Inside a robot's wrist, a reducer's output face must be clamped to the inner side of a cast cheek and centred on it. Along their common axis, measured from the wrist's centre, the output face lies at 66 mm and has a 30 mm pilot bore, 4 mm deep, seven M5 threads at 45° spacing on a 64 mm circle and a 5 mm pin in the eighth place. The cheek is 12 mm thick there, with a matching 30 mm bore, seven 5.5 mm holes in line with the threads and a reamed hole that the pin fills up to its outer end, and ends in an 80 mm round recess whose floor is at 78 mm and whose rim is at 88 mm. One part, reached from outside, should do both jobs while the joint passes peaks of 157 N m; it sees splashes and is needed 600 times a year.

One turned piece can centre and clamp at once. A spigot of 29.96 mm runs through the cheek's bore and 3 mm into the reducer's pilot, so both parts line up on the same diameter, cut in the same chucking as the flange's face.

The flange is 79 mm across and 7 mm thick, and fills the recess with 0.5 mm to spare all round. It spreads the pull of the seven screws over the cheek. At 7 kN each they hold 7 × 7,000 × 0.1 × 0.032 = 157 N m by friction, just the peak, and the pin stands in reserve. Under each head the pressure is 7,000 N on 33 mm², or 212 MPa, which 6061-T6 bears.

A raised centre, 48 mm across and 4 mm high, ends 1 mm above the cheek's rim and stays clear of the screw heads. An eighth hole lies over the pin. The cap is painted in place, with the arm, so that its spigot and the clamped faces stay bare: the spigot has only 0.02 mm a side to spare, and paint under the screw heads would creep and slacken them.

The model, in OpenSCAD:

```openscad
/* Cheek cap. */

$fn = 180;

eps = 0.01;

CLEAR = 5.5;
SLIP = 0.04;
LEAD = 1;
OUT_CIRCLE = 64;
WRIST_PILOT = 30;
FORK_GAP = [-55, 66];
CHEEK_Y = 88;
CAP_D = 80;
CAP_FLOOR = 78;

start = FORK_GAP[1] - 3;
flange_top = CAP_FLOOR + 7;
top = CHEEK_Y + 1;
pilot_r = (WRIST_PILOT - SLIP) / 2;
flange_r = (CAP_D - 1) / 2;
boss_r = 48 / 2;

// The body of a turned piece, about z.
module cap() {
    rotate_extrude()
        polygon([
            [0, start],
            // pilot
            [pilot_r - LEAD, start],
            [pilot_r, start + LEAD],
            [pilot_r, CAP_FLOOR],
            // flange
            [flange_r - LEAD, CAP_FLOOR],
            [flange_r, CAP_FLOOR + LEAD],
            [flange_r, flange_top - LEAD],
            [flange_r - LEAD, flange_top],
            // boss
            [boss_r, flange_top],
            [boss_r, top - LEAD],
            [boss_r - LEAD, top],
            [0, top]
        ]);
}

// Seven screws and a dowel on a pitch circle.
module holes() {
    for (a = [0 : 45 : 315])
        rotate([0, 0, a])
            translate([OUT_CIRCLE / 2, 0, CAP_FLOOR - eps])
                cylinder(d = CLEAR, h = flange_top - CAP_FLOOR + 2 * eps);
}

difference() {
    cap();
    holes();
}
```
